In a drone's direct-drive propeller motor, one fixed part joins the stator, the shaft bearings and the arm's pod. Heights are measured up the rotor's axis from the arm's centre line.

Requirements:

- Stand on the pod's flat top at z = 36, centred in its 42 mm opening, and be held from below by four M4 screws on a 27 mm radius, at 45° to the arm.
- Hold two 6002 bearings (15 × 32 × 9) at z = 33 to 42 and 67 to 76. The lower takes 371 N of upward thrust; the upper must float on a wave washer 1.5 mm high.
- Carry a stator of 42 mm bore from z = 58 to 76, and its 18 N·m peak torque.
- Clear a turning 19 mm spacer between the bearings.
- Trap the rim of a plastic guard, 1.8 mm thick with a 73.2 mm hole, on the pod's top.
- Pass an 11 mm grommet for the motor leads, 30 mm inboard of the axis.

Needed: 2,000 a year.

The air gap depends on how well bearings and stator share one axis. So the hub is turned from 6061-T6 bar, with both bearing seats and the stator's seat cut in the same chucking. The foot follows in a collet.

The lower seat is an interference fit, and its shoulder at z = 42 faces down, so the thrust presses the bearing home. The upper seat has slight clearance and is 1.5 mm deeper than the bearing, which leaves room for the wave washer. Between them a 28 mm bore clears the spacer.

Outside, a 48 mm body ends in a shoulder at z = 58 on which the stator sits. The seat above it is plain and 41.96 mm across, so the stator must be glued on with retaining compound, which alone carries the torque: 18 / 0.021 = 857 N over some 2,300 mm², or 0.37 MPa, where such compounds hold several MPa even when warm.

The foot is stepped: 73 mm across for the first 2 mm, then 76 mm. The overhang traps the guard's 1.8 mm rim with 0.2 mm of play. A 41.8 mm spigot centres the hub in the pod. The four M4 threads are 8 mm deep, and at peak torque each screw sees 18 / (4 × 0.027) = 167 N.

The part in OpenSCAD (millimetres):

```openscad
// Stator hub.

$fn = 96;

POD_TOP = 36;
MOTOR_SCREW_R = 27;
PHASE_AT = [-30, 0];
PHASE_D = 11;
BEARING = [15, 32, 9];  // 6002
// the lower bearing takes the thrust; the upper one floats on a wave washer
BEARING_Z = [33, 67];
PRELOAD_WASHER = [31.4, 26.5, 1.5];
STATOR_Z = 58;
STATOR_BORE = 42;
HUB_OUT = [
    [20.4, 32], [20.9, 32.5], [20.9, POD_TOP], [36.5, POD_TOP],
    [36.5, 38], [38, 38], [38, 44], [24, 44], [24, STATOR_Z],
    [STATOR_BORE / 2 - 0.02, STATOR_Z],
    [STATOR_BORE / 2 - 0.02, 75.5], [STATOR_BORE / 2 - 0.52, 76]
];
// N7 below, H7 above
SEAT_R = BEARING[1] / 2 - 0.01;
FLOAT_R = BEARING[1] / 2 + 0.01;
FLOAT_Z = BEARING_Z[1] - PRELOAD_WASHER[2];
HUB_IN = [
    [16.5, 32], [SEAT_R, 32.5], [SEAT_R, BEARING_Z[0] + BEARING[2]],
    [14, BEARING_Z[0] + BEARING[2]], [14, FLOAT_Z],
    [FLOAT_R, FLOAT_Z], [FLOAT_R, 75.5], [16.5, 76]
];
eps = 0.01;

// A hole up through the flange, open at both faces.
module bore(at, d, depth) {
    translate([at[0], at[1], POD_TOP - eps])
        cylinder(d = d, h = depth + 2 * eps);
}

MOTOR_SCREWS = [for (a = [45, 135, 225, 315]) MOTOR_SCREW_R * [cos(a), sin(a)]];

module hub() {
    difference() {
        rotate_extrude()
            polygon(concat(HUB_OUT, [for (i = [len(HUB_IN) - 1 : -1 : 0]) HUB_IN[i]]));
        for (at = MOTOR_SCREWS)
            bore(at, 4, 8);
        bore(PHASE_AT, PHASE_D, 8);
    }
}

hub();
```
